This is the driven pulley on the wrist shaft of a welding robot. The shaft is 10 mm, with a 3 mm key, 20 mm long. A spacer ring on the shaft is your stop and your datum. The belt is HTD 5M, 9 mm wide, with its middle 15.5 mm from that ring, and comes from an 18-tooth pinion that has its rim on the inner side. I need at least 2.75:1 in this step. The cover leaves a round space 88 mm in diameter, and its inside is 23.8 mm from the ring. The belt is endless; it goes on from outside after the pulley is fixed, over slackened tension. Torque peaks at 6 N m and reverses with every weave of the torch. Annual need: 400.

The ratio asks for at least 49.5 teeth, so I take 50. With its rim the pulley is 83.4 mm across and clears the 88 mm space by 2.3 mm all round. The belt pulls with 6/0.0398 = 151 N at the peak.

The key is the critical spot, since the shaft is so thin: 6 N m at a radius of 5 mm is 1,200 N. The belt's position leaves 10.5 mm behind the teeth, and I fill that with a 25 mm hub. The key then bears over about 17 mm of straight length, at 1200/(17×1.2) = 59 MPa, which 6061 takes. Teeth and rim alone would give it about half that length.

The part is turned, toothed, broached and anodised, and is 22 mm long. Its rim stands outside, opposite the pinion's, and is low enough for the slack belt to climb over. An M4 set screw in the hub bears on the key.

The model, in build123d:

```python
"""J6 pulley. Z = 0 is the rim's outer face; the hub's end, at z = 22, stands on the spacer ring."""

import math
from typing import NamedTuple
from build123d import *

X, Y, Z = Vector(1, 0, 0), Vector(0, 1, 0), Vector(0, 0, 1)
ORIGIN = Vector(0, 0, 0)
PITCH = {3: 0.5, 4: 0.7, 5: 0.8, 6: 1, 8: 1.25, 10: 1.5, 12: 1.75, 14: 1, 16: 1.5, 20: 1.5, 25: 1.5, 32: 1.5}  # ISO coarse threads; fine ones from M14, for glands
TAP_DRILL = {3: 2.5, 4: 3.3, 5: 4.2, 6: 5, 8: 6.8, 10: 8.5, 12: 10.2, 14: 13, 16: 14.5, 20: 18.5, 25: 23.5, 32: 30.5}
POINT, JIG_POINT = math.tan(math.radians(20)), math.tan(math.radians(31))  # height of a drill's point over its radius: 140 degrees, and 118 in a jig
KEY = {8: (3, 1.8, 1.4), 10: (3, 1.8, 1.4), 14: (5, 3, 2.3), 16: (5, 3, 2.3), 19: (6, 3.5, 2.8), 65: (3, 1.8, 1.4)}  # DIN 6885 by shaft: width and height, depth in the shaft, depth in the hub; the 8 mm shaft and the 65 mm one, a thin tube, depart from it and take the 3 mm key
REAM = 0.2


def facing(at, out):
    """The plane through a point that looks along out."""
    return Plane(at, x_dir=Y if abs(out.X) > 0.9 else X, z_dir=out)


def on(at, out, turn=0):
    """Where a round piece sits: its origin on a point, its Z along out."""
    return facing(at, out).location * Rot(0, 0, turn)


def plan(z=0):
    return Plane.XY.offset(z)


def polar(r, angle):
    return r * math.cos(math.radians(angle)), r * math.sin(math.radians(angle))


def spaced(count, first=0):
    return [first + 360 * k / count for k in range(count)]


def arcs(circles, grow=0):
    """The arcs (start, middle, end) of a line led anticlockwise round circles (u, v, r). A negative r makes a hollow."""
    normals = []
    for (u0, v0, r0), (u1, v1, r1) in zip(circles, circles[1:] + circles[:1]):
        normals.append(math.atan2(v1 - v0, u1 - u0) - math.acos((r0 - r1) / math.hypot(u1 - u0, v1 - v0)))
    out = []
    for (u, v, r), enter, leave in zip(circles, normals[-1:] + normals, normals):
        sweep = (leave - enter) % math.tau if r > 0 else -((enter - leave) % math.tau)
        out.append([(u + (r + grow) * math.cos(a), v + (r + grow) * math.sin(a)) for a in (enter, enter + sweep / 2, leave)])
    return out


def outline(circles, plane=Plane.XY, grow=0):
    """The sketch inside those arcs and their tangents."""
    bends, edges = arcs(circles, grow), []
    for bend, following in zip(bends, bends[1:] + bends[:1]):
        edges += [Edge.make_three_point_arc(*bend), Edge.make_line(bend[2], following[0])]
    return plane * Face(Wire(edges))


def swung(circles, angle, about=(0, 0)):
    """Circles turned about their origin and moved to a point."""
    c, s = polar(1, angle)
    return [(about[0] + u * c - v * s, about[1] + u * s + v * c, r) for u, v, r in circles]


def profile(points, at=ORIGIN, out=Z):
    """The half section of a round shape, from corners (r, height) or (r, height, radius)."""
    face = Face(Wire.make_polygon([p[:2] for p in points]))
    for p in points:
        if len(p) == 3:
            face = face.fillet_2d(p[2], [min(face.vertices(), key=lambda v: math.dist((v.X, v.Y), p[:2]))])
    frame = facing(at, out)
    return Plane(at, x_dir=frame.x_dir, z_dir=-frame.y_dir) * face


def stepped(outside, inside=(), lead=0.4):
    """The half section of a turned piece, from lengths (diameter, from, to) in rising order; outer corners are chamfered where there is room."""
    corners = [(d / 2, z) for d, *ends in outside for z in ends]
    bore = [(d / 2, z) for d, *ends in inside for z in ends][::-1]
    corners += bore or [(0, outside[-1][2]), (0, outside[0][1])]
    points = []
    for a, b, c in zip(corners[-1:] + corners, corners, corners[1:] + corners[:1]):
        convex = (b[0] - a[0]) * (c[1] - b[1]) - (b[1] - a[1]) * (c[0] - b[0]) > 0
        if convex and b[0] and min(math.dist(a, b), math.dist(b, c)) > 2.2 * lead:
            points += [tuple(v + (w - v) * lead / math.dist(b, q) for v, w in zip(b, q)) for q in (a, c)]
        else:
            points.append(b)
    return points


class Holes(NamedTuple):
    """Like holes in one face. A tapped one is drawn at its major diameter."""
    spots: list
    out: Vector
    d: float
    depth: float
    tapped: bool = False
    through: bool = True
    sink: tuple = ()  # counterbore: diameter, depth
    reamed: bool = False
    fine: float = 0  # pitch of a fine thread
    cone: bool = False  # the counterbore ends in a countersink
    runout: float = 0  # of the drill, past a reamer
    point: float = POINT

    @property
    def pitch(self):
        return self.fine or PITCH[self.d]

    @property
    def core(self):
        """The drill's diameter."""
        return self.d - self.fine if self.fine else TAP_DRILL[self.d] if self.tapped else round(self.d - REAM * self.reamed, 1)

    def drilled(self):
        """The depth of the full drill diameter."""
        return self.depth + (0 if self.through else 3 * self.pitch if self.tapped else self.runout)

    def countersink(self):
        """Its diameter and its depth, where it starts in the cone of the counterbore's drill."""
        return self.sink[0] - 2, self.sink[1] + JIG_POINT

    def section(self):
        r, core = self.d / 2, self.core / 2
        mouth = [(self.sink[0] / 2, 0), (self.sink[0] / 2, -self.sink[1]), (r, -self.sink[1])] if self.sink else [(r, 0)]
        if self.cone:
            d, sunk = self.countersink()
            mouth[2:] = [(d / 2, -sunk), (r, r - d / 2 - sunk)]
        runout = [(core, -self.depth), (core, -self.drilled())] if self.drilled() > self.depth else []
        return [(0, 0), *mouth, (r, -self.depth), *runout, (0, -self.drilled() - (0 if self.through else core * self.point))]

    def cutters(self):
        one = Solid.revolve(profile(self.section()), 360, Axis.Z)
        return [one.moved(on(p, self.out)) for p in self.spots]


def tapped(spots, out, size, depth, through=False):
    return Holes(spots, out, size, depth, True, through)


def machine(*features):
    """Cuts holes, seats and grooves from the piece that is being built."""
    if features:
        add([cutter for feature in features for cutter in feature.cutters()], mode=Mode.SUBTRACT, clean=False)


class Pulley(NamedTuple):
    """An HTD 5M pulley with one rim; its mate has the rim on the other side. Z runs from the rim's back toward the teeth."""
    teeth: int
    bore: float
    hub: float = 0
    behind: float = 0  # length of a hub behind the rim
    ahead: float = 0  # length of a hub beyond the teeth

    @property
    def pitch_d(self):
        return self.teeth * BELT_PITCH / math.pi

    @property
    def tip(self):
        return round(self.pitch_d - 2 * BELT_CORD, 1)

    @property
    def screw_z(self):
        return -self.behind / 2 if self.behind else RIM + TEETH_W + 3.2

    def half_section(self):
        lengths = [(self.hub, -self.behind, 0)] * bool(self.behind) + [(self.tip + 2 * RIM_RISE, 0, RIM), (self.tip, RIM, RIM + TEETH_W)]
        lengths += [(self.hub, RIM + TEETH_W, RIM + TEETH_W + self.ahead)] * bool(self.ahead)
        return stepped(lengths, [(self.bore, lengths[0][1], lengths[-1][2])])

    def set_screw(self):
        return tapped([Vector(self.hub / 2, 0, self.screw_z)], X, 4, self.hub / 2 - self.bore / 2 + 1.5, True)

    def slot(self):
        return HubSlot(self.bore, -self.behind, RIM + TEETH_W + self.ahead)


BELT_PITCH = 5
BELT_CORD = 0.57
TEETH_W, RIM, RIM_RISE = 10, 1.5, 2.5
TOOTH_DEPTH, TOOTH_ROOT, TOOTH_TIP, TOOTH_FLARE = 2.2, 1.6, 0.48, 6  # the HTD 5M groove: depth, radii and flank angle
J6_PULLEY = Pulley(50, 10, 25, ahead=10.5)


def disc(d, z=0):
    return plan(z) * Face(Wire.make_circle(d / 2))


def turned(points, *features):
    with BuildPart() as part:
        revolve(profile(points), Axis.Z)
        machine(*features)
    return part.part


class HubSlot(NamedTuple):
    """The keyway through a hub."""
    d: float
    low: float
    high: float

    @property
    def roof(self):
        return self.d / 2 + KEY[self.d][2]

    def cutters(self):
        width = KEY[self.d][0]
        return [Solid.make_box(self.roof, width, self.high - self.low, Plane((0, -width / 2, self.low)))]


class BeltTeeth(NamedTuple):
    pulley: Pulley
    z: float = RIM

    def gap(self):
        """The groove on +X, anticlockwise: the rounded tip before it, its root, and the tip after it."""
        rim, root = self.pulley.tip / 2 - TOOTH_TIP - 0.01, self.pulley.tip / 2 - TOOTH_DEPTH + TOOTH_ROOT
        u, v = polar(rim, TOOTH_FLARE + math.degrees(math.asin((TOOTH_ROOT + TOOTH_TIP - root * math.sin(math.radians(TOOTH_FLARE))) / rim)))
        return [(u, -v, TOOTH_TIP), (root, 0, -TOOTH_ROOT), (u, v, TOOTH_TIP)]

    def cutters(self):
        wheel = outline([circle for a in spaced(self.pulley.teeth) for circle in swung(self.gap(), a)], plan(self.z))
        return [Solid.extrude(Face(disc(self.pulley.tip + 2, self.z).outer_wire(), [wheel.outer_wire()]), Z * TEETH_W)]


size = J6_PULLEY

result = turned(size.half_section(), BeltTeeth(size), size.slot(), size.set_screw())
```
